Where each motor pod of a spraying drone clamps onto its arm, liquid running along the arm can creep into the clamp. Stop it at the mouth.

The arm is a round tube, 30 mm outside. The clamp's bore is up to 30.25 mm. Its end face is flat and square to the tube, with a round crest 36 mm across. The clamp is in two halves, with upright flanks 44 mm apart. On each side a 0.4 mm split between the halves runs from the bore out through the flank, 48 mm along the tube. The part goes on over the tube's free end, which has an 18° lead-in 2 mm long, before the pod is pushed on. The pod can press it by 0.4 mm along the tube. Nothing else holds it, and nothing limits its outside.

It meets fertiliser, crop chemicals, sun and a daily hosing, and shakes with a rotor at up to 6,200 rpm. We use 480 a year.

The gap round the tube is only about 0.1 mm wide, so a flat rubber ring against the clamp's face is enough there. EPDM stands water, sun and fertiliser. Oils and petroleum solvents in some crop sprays swell it, so a ring that has swollen or gone soft must be replaced. The ring is cut from 3 mm sheet, which needs no mould.

Its bore is 29.1 mm, 3% under the tube, so it grips without a groove or glue. The tube's lead-in opens it as it goes on. The outside is 38 mm, which covers the clamp's 36 mm crest with 1 mm to spare.

The ring doesn't close the clamp's two 0.4 mm splits. Past its edge they run on for the last 3 mm of the face and all along the flanks, and with the ring alone, liquid can creep in there behind it. So once the clamp's screws are tight, both splits are filled with neutral-cure silicone sealant, from the ring along their full 48 mm. It needs a day to cure before the drone gets wet. The sealant isn't drawn. Petroleum solvents swell silicone too, so sealant that has gone soft or come loose must be renewed, and so must all of it when the pod has been off.

Pushing the pod home is meant to squeeze the 3 mm thickness by 0.4 mm, about 13%. Only the ring's grip on the tube backs it, so it may slide instead; that needs testing. Both sides are alike, so it can't be fitted the wrong way round.

CAD program (build123d, mm):

```python
"""Tube seal."""

from build123d import *

ARM_D = 30
STRETCH = 0.97              # the bore of a rubber or foam ring, of the tube that it grips
POD_NECK_D = 36
SEAL_T = 3


def section(points):
    """Half the section of a round piece, from (radius, height) points."""
    return Face(Wire.make_polygon([(r, 0, z) for r, z in points]))


def tube(d, wall, length):
    return section([(d / 2 - wall, 0), (d / 2, 0), (d / 2, length), (d / 2 - wall, length)])


# Once the pod is clamped, silicone sealant fills the clamp's two splits, which the ring doesn't close; it is not drawn
with BuildPart() as seal:
    revolve(tube(POD_NECK_D + 2, (POD_NECK_D + 2 - STRETCH * ARM_D) / 2, SEAL_T), Axis.Z)

result = seal.part
```
